A flat lever, 2 mm thick with a 9.7 mm bore, has to swing through 29° on a steel plate 3 mm thick that has a 6 mm hole, and it must stay on for good. The push along the plate is up to 150 N, either way. Starting 7.2 mm from the axis, the lever steps 4.2 mm away from the plate, on the side where it is held; behind the plate only a 10 mm hole gives access for fastening. The joint is greased, works indoors, and is needed 2,000 times a year.

One shouldered rivet can be bearing, retainer and fastener together. It is turned from soft C10C, zinc plated, and its end is headed over behind the plate once the lever is on. A harder steel could crack there.

The neck is 9.5 across, with 0.2 play in the bore, and 2.7 long, so the 2 thick lever keeps 0.7 of end play and is not pinched by the riveting. It bears on the lever with 150/(9.5 x 2) = 8 MPa.

The shank is 5.9, which leaves a shoulder 1.8 wide all round to seat on the plate and keep the pin upright. With the lever at the far end of the neck, the push bends the shank with 150 x 1.7 / 20 = 13 MPa.

The head is 12.7 across and 2 high. It overlaps the bore by 1.5 all round and ends 0.9 short of the lever's step. The riveted end spreads to 7.9, inside the 10 access hole.

The part in CadQuery (millimetres):

```python
"""Drive pin, as riveted. It is turned with a straight shank, 4.9 long from the shoulder."""

import cadquery as cq

PLATE_T = 3
LEVER_PIN_D, LEVER_PIN_NECK, LEVER_PIN_HEAD = 9.5, 2.7, (12.7, 2)
RIVET_D = 5.9

grip = PLATE_T

head, neck, shank, top = LEVER_PIN_HEAD[0] / 2, LEVER_PIN_D / 2, RIVET_D / 2, -LEVER_PIN_NECK - LEVER_PIN_HEAD[1]

result = (
    cq.Workplane("XZ")
    .polyline([
        (0, top),
        (head - 0.5, top),
        (head, top + 0.5),
        (head, -LEVER_PIN_NECK),
        (neck, -LEVER_PIN_NECK),
        (neck, 0),
        (shank, 0),
        (shank, grip),
        (shank + 1, grip),
        (shank + 0.5, grip + 1.2),
        (0, grip + 1.2),
    ])
    .close()
    .revolve(360, (0, 0, 0), (0, 1, 0))
)
```
